On a small tracked robot, M5 screws close the outer plate of each track pod, and users must be able to undo them with one key while the inner side is out of reach. The nut goes in from that inner side, through a 7.3 mm hole in a 0.8 mm plate, or in that plate and a 5 mm nylon housing, and into a 6.9 mm hole in a 9.6 mm boss of the nylon frame behind. Measured from the nut's seat, the screws' tips come to 5.8 mm, or to 4.8 mm where the housing is in between. The screws are tightened to 0.6 N m, about 600 N of clamping force. It gets wet and muddy, and 900 are needed a year.

The nut must hold itself against turning, because nobody can reach it. I give it a 7 mm knurled barrel, which is pressed into the 6.9 mm hole and bites into the nylon. Turned aluminium 6061 keeps it light, and anodising suits the mud.

The barrel is 12 mm long. Behind the plate alone it sits 11.2 mm deep in the frame; behind the housing, still 6.2. The M5 thread runs 8.5 mm in from the barrel's end, so the two screws engage by 6.2 and 7.2 mm, and one nut serves both places.

The head is 14 mm across. It laps the 7.3 mm hole widely, so that the thin plate can't pull over it. Behind the plate, though, only the frame's boss carries the 600 N, on about 30 mm², at some 20 MPa. Laminate bears that, and so does nylon, which yields at about 45 MPa, but the nylon will creep and the screws will lose some of their clamping force. They therefore need a locking patch on their threads, so that they don't shake out. The head's 3.3 mm dome leaves an edge of only 0.8 mm to catch on rubble. If a knurl ever slips, a 5 mm hexagon socket in the head lets a second key hold the nut, if need be with the pod off the robot.

CAD program (build123d, mm):

```python
"""Barrel nut. Its knurled barrel is pressed into the pod frame, so that the outer plate comes off with one key.
The knurl is drawn as a plain cylinder, 7 mm across its tips."""

import math
from build123d import *

NUT_HEAD_D, NUT_HEAD_H, NUT_RIM, NUT_DOME_R, BARREL_D, BARREL_L = 14, 3.3, 0.8, 6, 7, 12
NUT_THREAD, NUT_HEX, NUT_HEX_DEPTH = 8.5, 5, 2.5
EDGE = 0.4
PITCH = {2: 0.4, 2.5: 0.45, 3: 0.5, 4: 0.7, 5: 0.8}


def polar(radius, angle):
    return radius * math.cos(math.radians(angle)), radius * math.sin(math.radians(angle))


def rod(d, low, high, at=(0, 0), plane=Plane.XY):
    return Solid.make_cylinder(d / 2, abs(high - low), Plane(plane.from_local_coords((*at, min(low, high))), plane.x_dir, plane.z_dir))


def slab(face, low, high, plane=Plane.XY):
    return Solid.extrude(plane.offset(low).location * face, plane.z_dir * (high - low))


def hexagon(across, low, high):
    return slab(Face(Wire.make_polygon([polar(across / math.sqrt(3), 60 * k) for k in range(6)])), low, high)


with BuildPart() as nut:
    with BuildSketch(Plane.XZ):
        with BuildLine():
            Polyline((NUT_HEAD_D / 2, NUT_RIM), (NUT_HEAD_D / 2, 0), (BARREL_D / 2, 0), (BARREL_D / 2, EDGE - BARREL_L), (BARREL_D / 2 - EDGE, -BARREL_L), (0, -BARREL_L), (0, NUT_HEAD_H), (BARREL_D / 2, NUT_HEAD_H))
            RadiusArc((BARREL_D / 2, NUT_HEAD_H), (NUT_HEAD_D / 2, NUT_RIM), NUT_DOME_R)
        make_face()
    revolve(axis=Axis.Z)
    add([rod(5, -BARREL_L, NUT_THREAD - BARREL_L), rod(5 - PITCH[5], -BARREL_L, NUT_HEAD_H)], mode=Mode.SUBTRACT)
    add(hexagon(NUT_HEX, NUT_HEAD_H - NUT_HEX_DEPTH, NUT_HEAD_H), mode=Mode.SUBTRACT)

result = nut.part
```
